- Carries a robot's forearm on its upper arm, and leads vacuum through the joint.
- Datum: top of the upper bearing (z 0), on the axis.
- Bearings, 8 mm bore: z -6 to 0 and -15.5 to -9.5. The inner rings take a shoulder of 10 mm.
- Belt pulley, 8 mm bore: z -26 to -15.5. An M8 x 0.5 nut clamps it from a recess 2.8 mm deep in its underside. Its M3 set screw stands at z -20.4, at 114° or 285.5° from the vacuum port, for left or right arms.
- A fixed pulley of 10.5 mm bore surrounds the shaft from z 0.5 to 12.9.
- Forearm: a flat seat 30 mm across at z 22, with four M3 screws from above on a 12 mm radius, the first 32° from the port.
- Vacuum: M3 fitting sideways under the seat; M3 swivel at the lower end.
- Load: 5.9 N m bending. 120 a year.

The bending decides the steel. Under the shoulder the ground journal has a relief of 7.6 mm, and the bore there is 4 mm, so the section modulus is 39.8 mm³ and the stress 5,900 / 39.8 = 148 MPa. Stainless 303 yields not far above that, so I use 17-4PH, bought already aged, and turn shaft and flange from one piece.

From the bottom come the M8 x 0.5 thread, one ground journal for pulley and bearings, a 10 mm neck that clears the fixed pulley by 0.25 mm a side, and a flange 6.5 mm thick. That thickness gives the M3 port solid metal above and below.

The bore is 2.5 mm at the lower end, where the M3 thread needs wall, and 4 mm above. It is drilled right through; the forearm's seat closes the top against an O-ring in a face groove. Two flats, 0.5 mm deep, take the set screw for either hand, so one shaft fits both arms.

The model, in FreeCAD:

```python
"""Elbow shaft."""

import math
import FreeCAD as App
import Part
from FreeCAD import Vector

BEARINGS = {"6804": (20, 32, 7, 23.8), "6800": (10, 19, 5, 12.9), "698": (8, 19, 6, 11.5), "688": (8, 16, 5, 10.6)}  # bore, outside, width, inner ring
ABUTMENTS = {"6804": (23, 29), "6800": (12.6, 16), "698": (10, 17), "688": (10, 14)}
SLIP = 0.03  # off a shaft or pilot that slides into its bore
TIGHT = 0.005  # off the seats and journals of ball bearings: outer rings are pressed, and shafts slide through the inner rings
LEAD_IN, RELIEF = (0.6, 0.5), (0.4, 0.5)  # on the diameter, and long: at the mouth of a seat; under a ground shoulder
FLAT = 0.5  # deep, under a set screw or a fitting
FINE_PITCH = 0.5
FINE_RELIEF = 0.8
SEAL_WIDTH = 1.5
SEAL_DEPTH = 0.75
ROOF = 4
SEAT = 1
INNER_Z = 259
OUTER_Z = 289
OUTER_HEIGHT = 22
OUTER_TOP = OUTER_Z + OUTER_HEIGHT
PULLEY_UP = 1
RING_GAP = 3.5  # between a joint's bearings
ELBOW = {"kind": "698", "up": 11.5}
NUT_RECESS = (15.5, 2.8)
JOINT_SET_Z = 5.6
JOINT_D, JOINT_BORE, SHAFT_FLANGE, SHAFT_SCREW_R = 8, 2.5, (30, 6.5), 12  # shafts and flanges
PORT_D, PORT_DOWN, PORT_TAPPED, FLANGE_SEAL = 2, 3.8, 5.5, 8  # the link closes the shaft's bore with an O-ring
PORT_SKEW = 13
ELBOW_SHAFT_BORES = (JOINT_BORE, 19), 4
ELBOW_FLATS = (114, 285.5)
JOINT_FLAT_LENGTH = 5
X, Z = Vector(1, 0, 0), Vector(0, 0, 1)


def ring(radius, count, start=0):
    """Points evenly round a circle."""
    return [polar(radius, start + 360 * k / count) for k in range(count)]


def polar(radius, angle):
    return radius * math.cos(math.radians(angle)), radius * math.sin(math.radians(angle))


def half_section(points):
    corners = [Vector(x, 0, z) for x, z in points]
    return Part.Face(Part.makePolygon(corners + corners[:1]))


def contour(steps, z=0, edge=0):
    """The corners (diameter, z) of a stack of (diameter, height), with the proud ones chamfered. A pair of diameters is a cone."""
    spans = [d if isinstance(d, tuple) else (d, d) for d, _ in steps]
    air = [(0, 0)]
    points = []
    for below, (low, high), above, (_, height) in zip(air + spans, spans, spans[1:] + air, steps):
        foot, head = (edge * (low == high and low - other > 8 * edge) for other in (below[-1], above[0]))
        points += [(low - 2 * foot, z), (low, z + foot), (high, z + height - head), (high - 2 * head, z + height)]
        z += height
    return list(dict.fromkeys((round(d, 6), round(z, 6)) for d, z in points))


def length_of(steps):
    return sum(height for _, height in steps)


def turned(steps, z=0, edge=0):
    """A solid stack of (diameter, height)."""
    points = [(d / 2, at) for d, at in contour(steps, z, edge)]
    section = half_section([(0, points[0][1]), *points, (0, points[-1][1])])
    return section.revolve(Vector(), Z, 360)


def upended(steps):
    return [(d[::-1] if isinstance(d, tuple) else d, height) for d, height in steps[::-1]]


def journal(kind, length):
    """The ground part of a shaft for ball bearings, from the relief at its shoulder outward."""
    d, (deep, long) = BEARINGS[kind][0], RELIEF
    return [(d - deep, long), ((d - deep, d - TIGHT), long), (d - TIGHT, length - 2 * long)]


def fine_thread(d, length):
    """The end of a shaft for a ring nut, from the relief outward."""
    root, lead = d - FINE_RELIEF, FINE_RELIEF / 2
    return [(root, FINE_RELIEF), ((root, d), FINE_PITCH), (d, length - FINE_RELIEF - FINE_PITCH - lead), ((d, root), lead)]


def flatted(shape, d, angles, z, length):
    for angle in angles:
        box = Part.makeBox(d, d, length, Vector(d / 2 - FLAT, -d / 2, z - length / 2))
        shape = shape.cut(box.rotated(Vector(), Z, angle))
    return shape


def seal_groove(shape, bore, width, depth, z):
    """A face groove whose inner wall holds an O-ring against the vacuum."""
    base = Vector(0, 0, z - depth)
    groove = Part.makeCylinder(bore / 2 + width, depth, base).cut(Part.makeCylinder(bore / 2, depth, base))
    return shape.cut(groove)


def holes(shape, points, inward, d, depth):
    for point in points:
        shape = shape.cut(Part.makeCylinder(d / 2, depth, point, inward))
    return shape


FLANGE_SCREWS = ring(SHAFT_SCREW_R, 4, 45 - PORT_SKEW)


def bearing_stack(joint):
    """Over the link's underside: the lower bearing, the spacers, the upper bearing, and the shaft's shoulder."""
    width = BEARINGS[joint["kind"]][2]
    return joint["up"], joint["up"] + width, joint["up"] + width + RING_GAP, joint["up"] + 2 * width + RING_GAP


def bore_steps(bores, length):
    (lower_d, lower), upper_d = bores
    cone = 0.3 * (upper_d - lower_d)  # left by the drill's point
    return [(lower_d, lower), ((lower_d, upper_d), cone), (upper_d, length - lower - cone)]


def shaft_port(top_z):
    return Vector(SHAFT_FLANGE[0] / 2 - FLAT, 0, top_z - PORT_DOWN)


def flanged_shaft(lower, upper, bores):
    """A hollow shaft under a flange with a vacuum port; the origin is its lower end."""
    flange_d, flange = SHAFT_FLANGE
    shoulder = length_of(lower)
    length = shoulder + length_of(upper)
    # each seam is turned to the side of a flat, which cuts away part of it
    shape = turned(lower).rotated(Vector(), Z, ELBOW_FLATS[0])
    shape = shape.fuse(turned(upper, shoulder, edge=0.2))
    shape = shape.cut(turned(bore_steps(bores, length)))
    shape = seal_groove(shape, FLANGE_SEAL, SEAL_WIDTH, SEAL_DEPTH, length)
    shape = holes(shape, [Vector(x, y, length) for x, y in FLANGE_SCREWS], -Z, 3, flange)
    shape = flatted(shape, flange_d, [0], length - flange / 2, flange)
    shape = holes(shape, [shaft_port(length)], -X, PORT_D, flange_d / 2 - FLAT)
    return holes(shape, [shaft_port(length)], -X, 3, PORT_TAPPED)


JOINT_THREAD = NUT_RECESS[1] + FINE_PITCH + FINE_RELIEF


def joint_journal(joint):
    """A joint's shaft up to its shoulder: the nut's thread, a lead-in, and one journal for pulley and bearings."""
    steps = [*upended(fine_thread(JOINT_D, JOINT_THREAD)), ((JOINT_D - FINE_RELIEF, JOINT_D - TIGHT), LEAD_IN[1])]
    return [*steps, *upended(journal(joint["kind"], bearing_stack(joint)[-1] - PULLEY_UP - length_of(steps)))]


def elbow_neck_and_flange():
    neck = OUTER_TOP - ROOF + SEAT - SHAFT_FLANGE[1] - INNER_Z - bearing_stack(ELBOW)[-1]
    return [(ABUTMENTS[ELBOW["kind"]][0], neck), (SHAFT_FLANGE[0] - SLIP, SHAFT_FLANGE[1])]


shaft = flanged_shaft(joint_journal(ELBOW), elbow_neck_and_flange(), ELBOW_SHAFT_BORES)
shaft = holes(shaft, [Vector()], Z, 3, PORT_TAPPED)
shaft = flatted(shaft, JOINT_D, ELBOW_FLATS, JOINT_SET_Z, JOINT_FLAT_LENGTH)

result = shaft.removeSplitter()
Part.show(result)
```
